A delivery robot's 5 kg battery slides in from the rear on a steel shelf. This part keeps it there, and comes off whenever the battery is changed. 1,000 a year.

Datum: the shelf's top is z = 0, the battery's rear face y = 0 (rearward positive), its middle x = 0.
- The battery's top is at z = 76. A foam pad, 40 by 20 and 8 thick, presses on its rear edge and should be squeezed to 6.
- The shelf has two M4 threads at x = ±12, y = 14, and ends at y = 38.
- The battery's plug fills everything left of x = -40, its handle everything right of x = 25.
- A plate at z = 82 to 88 covers the battery, with a notch open over x = ±40 from y = -44 rearward.
- If the robot is tipped on its back, the battery pushes with 50 N at z = 39.

The strap has to stop the battery in two directions, rearward and up, from one pair of screws. A Z bent from 2 mm galvanised sheet does both: a foot on the shelf, an upright against the rear face, and a lip forward over the pack. Laser cutting and three straight flats need no tool at this volume.

The lip's underside is at 82 mm, which leaves the pad its 6 mm over the battery. It reaches 24 mm forward, enough for the 20 mm pad, and lies inside the plate's notch.

The width of 44 mm passes between plug and handle, with 3 mm left at the handle. With the robot on its back, the strap bends at its foot with 50 × 39 = 1,950 N mm. The weakest section, across the two screw holes, is 35 × 2² / 6 = 23 mm³ and sees 84 MPa, which mild sheet steel bears. The foot is 21 mm long, with two 4.5 mm holes for the M4 screws.

CAD program (build123d, mm):

```python
"""Battery strap. Holds the battery against its stop, and down by a pad under its lip, level with the top plate; its heel lies along x"""

from build123d import *

PLATE = 4
SHEET = 2
M4_CLEAR = 4.5
CASTOR_H = 96
SHELF_Z = CASTOR_H + PLATE
PILLAR_L = 82
TOP_PLATE_Z = SHELF_Z + PILLAR_L
BRACKET_W = 24
BRACKET_FOOT = 21
FOOT_HOLE = 14
STRAP_W = 44
STRAP_LIP = 24
Z = Vector(0, 0, 1)
SIDES = (1, -1)


def pair(*points):
    """Each point and its mirror image on the left."""
    return [(side * x, *rest) for x, *rest in points for side in SIDES]


def bent(points, t):
    """The section of a bent sheet: one face runs through the points, the metal lies to its left; inner radius t."""
    path = [Vector(*point) for point in points]
    ways = [(b - a).normalized() for a, b in zip(path, path[1:])]
    lefts = [Z.cross(way) for way in ways]
    other = [point + (a + b) * (t / (1 + a.dot(b))) for point, a, b in zip(path, [lefts[0], *lefts], [*lefts, lefts[-1]])]
    with BuildSketch() as section:
        Polygon(*path, *other[::-1], align=None)
        for k in range(1, len(path) - 1):
            inner, outer = (other[k], path[k]) if ways[k - 1].cross(ways[k]).Z > 0 else (path[k], other[k])
            fillet(section.vertices().sort_by_distance(inner)[0], t)
            fillet(section.vertices().sort_by_distance(outer)[0], 2 * t)
    return section.sketch


def holes(points, d):
    """Through holes along z in the part that is being built."""
    with Locations(*points):
        Hole(d / 2)


top = TOP_PLATE_Z - SHELF_Z
with BuildPart() as strap:
    with BuildSketch(Plane.YZ):
        add(bent([(-STRAP_LIP, top), (0, top), (0, 0), (BRACKET_FOOT, 0)], SHEET))
    extrude(amount=STRAP_W / 2, both=True)
    holes(pair((BRACKET_W / 2, FOOT_HOLE)), M4_CLEAR)

result = strap.part
```
